This piece joins a robot's forearm to the reducer that rolls it, carrying 140 N m of bending and 53 N m of torque. From the reducer's output face, which is 86 mm across with ten M5 threads on a 72 mm circle, the fixed housing behind is 110 mm wide and ends 20 mm back, its screw heads 16 mm back, and the elbow's 136 mm barrel ends 42 mm back; the forearm meets the piece 66 mm ahead with a 96 mm spigot 4 mm long, eight M5 screws on a 118 mm circle and a 4 mm dowel 57 mm off the axis. A cable tube, 26 mm thick with three M3 screws on a 37 mm circle, hangs from it back through the reducer, and a 4 mm gauge pin must enter its rim 37 mm behind the output face; an M6 thread in its side, 19 mm ahead of that face, is kept free for a cable bracket; 1,500 a year, in a welding shop.

The neck is a tube with a wall across it. The wall is 10 mm thick and bolts to the output face, centred by an 86 mm recess 4 mm deep. Ahead of it the bore is 96 mm, wide enough to reach all ten screws from the front and to centre the forearm's spigot.

The front ring is 132 mm outside, so its wall is 18 mm, which gives the M5 threads on the 118 mm circle metal on both sides. Bending of 140 N m puts only about 1 MPa on it; the thickness is there for threads and stiffness.

Behind the wall a skirt with a 116 mm bore reaches back over the housing with 3 mm of air, and ends 1 mm from the elbow. This covers the joint against spatter. Its 136 mm rim matches the barrel and holds the gauge hole.

Round and open at both ends, the piece suits a gravity die. It is cast in A356, tempered to T6, turned all over, drilled and painted.

CAD program (build123d, mm):

```python
"""Forearm neck. Its axis is z, with the forearm toward +z, and the reducer's output face lies at z = 217.
Screws and dowel are given along x, and ALONG_X turns them onto z."""

import math
from collections import namedtuple
from build123d import *

def sin(degrees):
    return math.sin(math.radians(degrees))


def cos(degrees):
    return math.cos(math.radians(degrees))


def tan(degrees):
    return math.tan(math.radians(degrees))


def polar(radius, angle, centre=(0, 0)):
    return centre[0] + radius * cos(angle), centre[1] + radius * sin(angle)


def circle_of(count, diameter, start=0, centre=(0, 0)):
    return [polar(diameter / 2, start + 360 * k / count, centre) for k in range(count)]


def on_x(x, spots):
    return [Vector(x, y, z) for y, z in spots]


def point(frame, *xyz):
    return (frame * Location(Vector(*xyz))).position


def heading(frame, *xyz):
    return point(frame, *xyz) - frame.position


def standing(origin, z_dir, x_dir):
    return Location(Plane(origin, x_dir, z_dir))


def stepped(start, *steps, bore=False, lead=0.4):
    """(diameter, z) points of a shaft or bore from (diameter, z where it ends) steps, with a lead-in on each outer corner."""
    way = 1 if bore else -1
    beside = [None, *(d for d, _ in steps), None]
    points, z0 = [], start
    for k, (d, z1) in enumerate(steps):
        before, after = (other is None or (other - d) * way > 2 * lead for other in (beside[k], beside[k + 2]))
        points += [(d + 2 * way * lead, z0), (d, z0 + lead)] if before else [(d, z0)]
        points += [(d, z1 - lead), (d + 2 * way * lead, z1)] if after else [(d, z1)]
        z0 = z1
    return points


X, Y, Z = Vector(1, 0, 0), Vector(0, 1, 0), Vector(0, 0, 1)
HOME = Location()
Thread = namedtuple("Thread", "pitch core clear head key flats hex_high")  # ISO 261, 273, 4762, 4017
METRIC = {3: Thread(0.5, 2.5, 3.4, 5.5, 2.5, 5.5, 2), 4: Thread(0.7, 3.3, 4.5, 7, 3, 7, 2.8), 5: Thread(0.8, 4.2, 5.5, 8.5, 4, 8, 3.5),
          6: Thread(1, 5, 6.6, 10, 5, 10, 4), 8: Thread(1.25, 6.8, 9, 13, 6, 13, 5.3), 10: Thread(1.5, 8.5, 11, 16, 8, 16, 6.4),
          12: Thread(1.75, 10.2, 13.5, 18, 10, 18, 7.5), 14: Thread(2, 12, 15.5, 21, 12, 21, 8.8), 16: Thread(2, 14, 18, 24, 14, 24, 10)}


class Screws(namedtuple("Screws", "points way size length grip through kind lock washer", defaults=(0, 0, "Screw", "thread lock", 0))):
    """Screws that enter their thread at points, heads toward way, clamping a grip with its washer; through: the wall, if the hole passes it."""

    def seen_from(self, frame):
        back = frame.inverse()
        return self._replace(points=[point(back, p) for p in self.points], way=heading(back, self.way))

    @property
    def name(self):
        locked = self.lock and (0 < self.grip < self.size or self.kind in ("Set screw", "Grease plug"))
        return f"{self.kind} M{self.size}x{self.length}" + (f", {self.lock}" if locked else "")

    def spots(self, frame=HOME):
        return [(p.X, p.Y) for p in self.seen_from(frame).points]

    @property
    def thread_depth(self):
        return self.through or math.ceil(self.length - self.grip + 2 * METRIC[self.size].pitch)

    @property
    def drill_depth(self):
        return self.through or self.thread_depth + 2 * METRIC[self.size].pitch


Seat = namedtuple("Seat", "at way d depth fit", defaults=(False,))


class Pins(namedtuple("Pins", "points way d length")):
    """Dowels that stand half in each of two pieces, which meet at points; they are pressed into the piece behind way."""

    def holes(self, side=1, at=HOME):
        """The reamed holes in the piece that holds the pins (1), or in its mate (-1)."""
        back = at.inverse()
        return [Seat(point(back, p), heading(back, self.way * side), self.d, self.length / 2 + 0.5) for p in self.points]


SMALL_DOWEL = (4, 12)


def zero_hole(at, way, d=4, depth=5):
    """A gauge stands in two reamed holes of the elbow, and its third pin enters this one only at the axis's zero."""
    return Seat(Vector(at), Vector(way), d, depth)


BARREL = 136
J4_FACE = 171
J4_OUTPUT = 86
J4_LONG = 46
NECK_D, NECK_FROM, NECK_WEB, NECK_TO, NECK_BORE = 132, 176, 10, 283, 96
J4_OUT_FACE = J4_FACE + J4_LONG
ALONG_X = standing((0, 0, 0), X, Y)
NECK = (stepped(NECK_FROM, (BARREL, NECK_FROM + 8), (NECK_D, NECK_TO), lead=1),
        stepped(NECK_FROM, (116, J4_OUT_FACE - 4), (J4_OUTPUT, J4_OUT_FACE), (26, J4_OUT_FACE + NECK_WEB), (NECK_BORE, NECK_TO), bore=True))
J4_OUTPUT_SCREWS = Screws(on_x(J4_OUT_FACE, circle_of(10, 72)), X, 5, 20, NECK_WEB)
J4_TUBE_SCREWS = Screws(on_x(J4_OUT_FACE + NECK_WEB, circle_of(3, 37)), X, 3, 10, 3, NECK_WEB)
ROOT_CIRCLE, ROOT_WASHER = 118, (5.3, 10, 1)  # ISO 7089 M5
ROOT_SCREWS = Screws(on_x(NECK_TO, circle_of(8, ROOT_CIRCLE, 22.5)), X, 5, 20, 10, washer=ROOT_WASHER[2])
ROOT_PIN = Pins(on_x(NECK_TO, [(0, -57)]), X, *SMALL_DOWEL)
NECK_SIDE_HOLE = Screws([Vector(236, NECK_D / 2, 0)], Y, 6, 8)
NECK_ZERO = zero_hole((0, -BARREL / 2, NECK_FROM + 4), -Y)  # in the turned rim, without a lug
CUT = Mode.SUBTRACT


def side(y):
    """The plane of (x, z) sketches; they grow toward -y."""
    return Plane.XZ.offset(-y)


def outline(corners):
    """A face inside corners (u, v), or (u, v, radius) where they are rounded."""
    spots, turns = [Vector(c[0], c[1]) for c in corners], []
    for k, corner in enumerate(corners):
        here = spots[k]
        if len(corner) < 3 or not corner[2]:
            turns.append([here])
            continue
        back, on = (spots[k - 1] - here).normalized(), (spots[(k + 1) % len(spots)] - here).normalized()
        half, radius = back.get_angle(on) / 2, corner[2]
        turns.append([here + back * radius / tan(half), here + (back + on).normalized() * (radius / sin(half) - radius), here + on * radius / tan(half)])
    edges = []
    for turn, following in zip(turns, turns[1:] + turns[:1]):
        if len(turn) == 3:
            edges.append(Edge.make_three_point_arc(*turn))
        if (following[0] - turn[-1]).length > 1e-6:
            edges.append(Edge.make_line(turn[-1], following[0]))
    face = Face(Wire(edges))
    return face if face.normal_at().Z > 0 else outline(corners[::-1])


def spun(corners, at=HOME, mode=Mode.ADD):
    """Revolves (radius, z) corners about the z of a place."""
    revolve(at * (Plane.XZ * outline(corners)), Axis(at.position, heading(at, Z)), mode=mode)


def turned(outside, bore=(), at=HOME, mode=Mode.ADD):
    inside = bore or [(0, outside[0][1]), (0, outside[-1][1])]
    spun([(d / 2, z) for d, z in [*outside, *inside[::-1]]], at, mode)


def rods(points, way, d, length, mode=Mode.ADD):
    add([Solid.make_cylinder(d / 2, length, Plane(p, z_dir=way)) for p in points], mode=mode)


def tap(*patterns, at=HOME):
    for screws in (pattern.seen_from(at) for pattern in patterns):
        rods(screws.points, -screws.way, screws.size, screws.thread_depth, CUT)
        if not screws.through:
            rods(screws.points, -screws.way, METRIC[screws.size].core, screws.drill_depth, CUT)


def clear(*patterns, at=HOME):
    for screws in (pattern.seen_from(at) for pattern in patterns):
        rods(screws.points, screws.way, METRIC[screws.size].clear, screws.grip, CUT)


def drill(*holes):
    """Blind holes that end in the drill's point."""
    for hole in holes:
        radius = hole.d / 2
        spun([(0, 0), (radius, 0), (radius, hole.depth), (0, hole.depth + radius * tan(31))], Location(Plane(hole.at, z_dir=-hole.way)), CUT)


with BuildPart() as neck:
    turned(*NECK)
    drill(NECK_ZERO, *ROOT_PIN.holes(at=ALONG_X))
    clear(J4_OUTPUT_SCREWS, at=ALONG_X)
    tap(J4_TUBE_SCREWS, ROOT_SCREWS, NECK_SIDE_HOLE, at=ALONG_X)

result = neck.part
```
